- Covers the hatch of an electrics box; carries the emergency stop and a stub aerial.
- Datum: the box roof's front edge, on the centre line.
- Roof: flat for 85 mm, then down 144 mm over the next 180 mm, then a vertical rear wall.
- Hatch: 488 mm wide. The sponge seal round it is 516 mm wide outside and 5.5 mm high.
- Six M5 threaded posts, 7.1 mm across, stand 4.1 mm above the roof, 266 mm to each side: 20 mm back on the flat; 40 and 195 mm down the slope.
- Cage legs leave 576 mm where the lid lifts out.
- Batteries below: 181 mm to each side, back to 179 mm, 80 mm under the flat roof.
- Stop switch: 22 mm neck, 47 mm deep inside; to be struck from behind. Aerial: M6 stud.
- Rain; 300 a year.

The lid follows the roof in one sheet of 1.9 mm S235 with three folds: a front lip, a flat top, a slope, and a rear lip that hangs over the box's back edge and sheds water.

It rests on the posts, so at the screws the seal is squeezed from 5.5 to 4.1 mm, a quarter. All six screws stand outside the seal. Their holes are 6.5 mm, to allow for welding errors in the box. That leaves each post a ring only 0.3 mm wide to bear on, 6.4 mm². The screws are therefore tightened to 2 N m: each then pulls with about 2 kN, or 310 MPa on the ring, and S235 stands about 490. At 5 N m it would be 780 MPa, which crushes the rim.

The front lip holds the seal down along the front. The two front screws are 532 mm apart, and were the edge between them flat, a sponge that pushes with about 0.3 N/mm would lift its middle by some 0.6 mm and keep only 0.8 mm of squeeze, 15%. So the front edge is carried 6 mm forward and folded down by 20 mm in front of the box, like the rear lip. Its middle then lifts by about 0.3 mm, and 1.1 mm of squeeze remains, about a fifth.

At 554 mm wide it covers the seal and passes between the cage legs with about 11 mm to spare on each side.

The stop switch sits on the slope, which faces the person behind. It is 215 mm left of centre, because in the middle its contacts would hit the batteries. The aerial stands on the flat top.

The model, in CadQuery:

```python
"""Box lid. x runs to the rear, -y is left and z is up; the datum, the box roof's front edge, lies at x = 1100, z = 599."""

import cadquery as cq

T2 = 1.9
BEND = {T2: 2}  # inside bend radius of each gauge
CLEAR = {5: 5.5, 6: 6.6}  # ISO 273 clearance holes
TAIL_X = 1365
BOX_X = 1100
BOX_TOP = 599
BOX_RIDGE = 1185
BOX_TAIL = 455
BOX_SEAMS = (462, 441)
LID_Y, LID_LIP = 277, 435  # the lid is narrower than the box, so that it lifts out between the cage's legs
LID_FRONT_LIP = 585  # lower edge of the front lip, which keeps the seal from bowing the lid up between the front screws
LID_POST = (7.1, 5, 6)
LID_GAP = LID_POST[2] - T2
LID_SCREW_Y, LID_SCREW_X, LID_SCREWS_DOWN = 266, 1120, (40, 195)
STOP_BUTTON, AERIAL = (140, -215), (1160, -135)  # down the lid's slope and across; on the lid's top


def left_of(a, b):
    return cq.Vector(a[1] - b[1], b[0] - a[0]).normalized()


def mitre(before, corner, after, first, second):
    """Where two sides meet once they are moved to their left by first and second."""
    m, n = left_of(before, corner), left_of(corner, after)
    turn = m.x * n.y - m.y * n.x
    return (corner[0] + (first * n.y - second * m.y) / turn, corner[1] + (second * m.x - first * n.x) / turn)


def lid_line(gap):
    """Corners of the lid's section at a distance from the box, from the front lip to the rear lip."""
    corners = [mitre(*three, gap, gap) for three in zip(ROOF, ROOF[1:], ROOF[2:])]
    return [(BOX_X - gap, LID_FRONT_LIP), *corners, (TAIL_X + gap, LID_LIP)]


def pierce(body, plane, d, *points, reach=8):
    """Round holes from the plane outwards."""
    return body.copyWorkplane(cq.Workplane(plane)).pushPoints(points).circle(d / 2).cutBlind(reach)


ROOF = [(BOX_X, BOX_SEAMS[0]), (BOX_X, BOX_TOP), (BOX_RIDGE, BOX_TOP), (TAIL_X, BOX_TAIL), (TAIL_X, BOX_SEAMS[1])]
ROOF_TOP = cq.Plane((0, 0, BOX_TOP), (1, 0, 0), (0, 0, 1))
ROOF_SLOPE = cq.Plane((BOX_RIDGE, 0, BOX_TOP), (TAIL_X - BOX_RIDGE, 0, BOX_TAIL - BOX_TOP), (BOX_TOP - BOX_TAIL, 0, TAIL_X - BOX_RIDGE))

# folded sheet
inside, outside = lid_line(LID_GAP), lid_line(LID_GAP + T2)
lid = cq.Workplane("XZ").polyline(inside + outside[::-1]).close().extrude(LID_Y, both=True)
for line, radius in ((inside, BEND[T2]), (outside, BEND[T2] + T2)):
    for x, z in line[1:-1]:
        lid = lid.edges(cq.selectors.NearestToPointSelector((x, 0, z))).fillet(radius)

# screws, stop button and aerial
lid = pierce(lid, ROOF_TOP, CLEAR[5] + 1, *[(LID_SCREW_X, s * LID_SCREW_Y) for s in (-1, 1)])
lid = pierce(lid, ROOF_SLOPE, CLEAR[5] + 1, *[(x, s * LID_SCREW_Y) for x in LID_SCREWS_DOWN for s in (-1, 1)])
lid = pierce(lid, ROOF_SLOPE, 22.3, STOP_BUTTON)
lid = pierce(lid, ROOF_TOP, CLEAR[6], AERIAL)

result = lid
```
